This is the strut that carries a cutting head out from a lifting carriage, and its cables run inside it. One per machine, 150 a year.

The datum is the point where its axis begins, midway between two upright 4 mm stainless plates that stand 50 mm apart. It ends under a level plate 143 mm higher; its axis meets that plate 204 mm further forward.

What hangs on the plate weighs 10 kg. Its centre of mass lies up to 350 mm to the right of the strut and 310 mm ahead of the datum. The knife is 448 mm to the right, and should not sag by more than half a millimetre through this piece.

Three cables of 4, 4 and 6.5 mm enter from below and leave through the plate. Meat juice and washing water reach the outside.

With the load so far to one side, twist matters more than strength, so the strut is a closed tube. I take stainless 304 box tube of 50 × 40 × 2 mm: 50 mm fills the gap between the plates, and the inside leaves ample room for the cables.

The two end points set a rise of 35° and an axis length of 249 mm. The lower end is sawn square. The upper end is sawn level, so it sits flat under the plate and gives a weld about 70 mm long on each side.

The side load is 98 N × 350 mm = 34 N m, of which 28 N m twists the tube. That turns it by 28,000 × 249 / (75,000 × 155,000) = 0.0006 rad, or 0.27 mm at the knife. Bending in both directions adds about 0.1 mm and 11 MPa.

Both ends stay open for the cables. Two saw cuts are all the machining it needs.

CAD program (FreeCAD, mm):

```python
"""Brace. Its axis starts at the datum and lies along +Y, with the underside up (+Z). In the machine +Y points forward and up, at 35 degrees."""

import math
import FreeCAD as App
import Part
from FreeCAD import Vector

FRAME_WALL = 2
FRAME_R = 4
BRACE_W = 50
BRACE_H = 40
BRACE_RISE = 35
BRACE_START = (-138, 1058)
SHOE_Z = 1201
BRACE_L = (SHOE_Z - BRACE_START[1]) / math.sin(math.radians(BRACE_RISE))


def bar(w, h, length, r):
    """A solid bar along Y, centred on the axis, with its long edges rounded."""
    box = Part.makeBox(w, length, h, Vector(-w / 2, 0, -h / 2))
    return box.makeFillet(r, [e for e in box.Edges if e.BoundBox.YLength > length / 2])


def box_section(w, h, length, wall=FRAME_WALL, r=FRAME_R):
    return bar(w, h, length, r).cut(bar(w - 2 * wall, h - 2 * wall, length, r - wall))


def mitred(w, h, length, end):
    """A length of tube along Y; the far end is sawn at its angle about X."""
    tube = box_section(w, h, length + h)
    reach = h * math.tan(math.radians(end))
    waste = Part.Face(Part.makePolygon([
        Vector(-w, length - reach, -h),
        Vector(-w, length + reach, -h),
        Vector(-w, length + reach, h),
        Vector(-w, length - reach, -h),
    ])).extrude(Vector(2 * w, 0, 0))
    return tube.cut(waste)


brace = mitred(BRACE_W, BRACE_H, BRACE_L, end=90 - BRACE_RISE)

result = brace
Part.show(result)
```
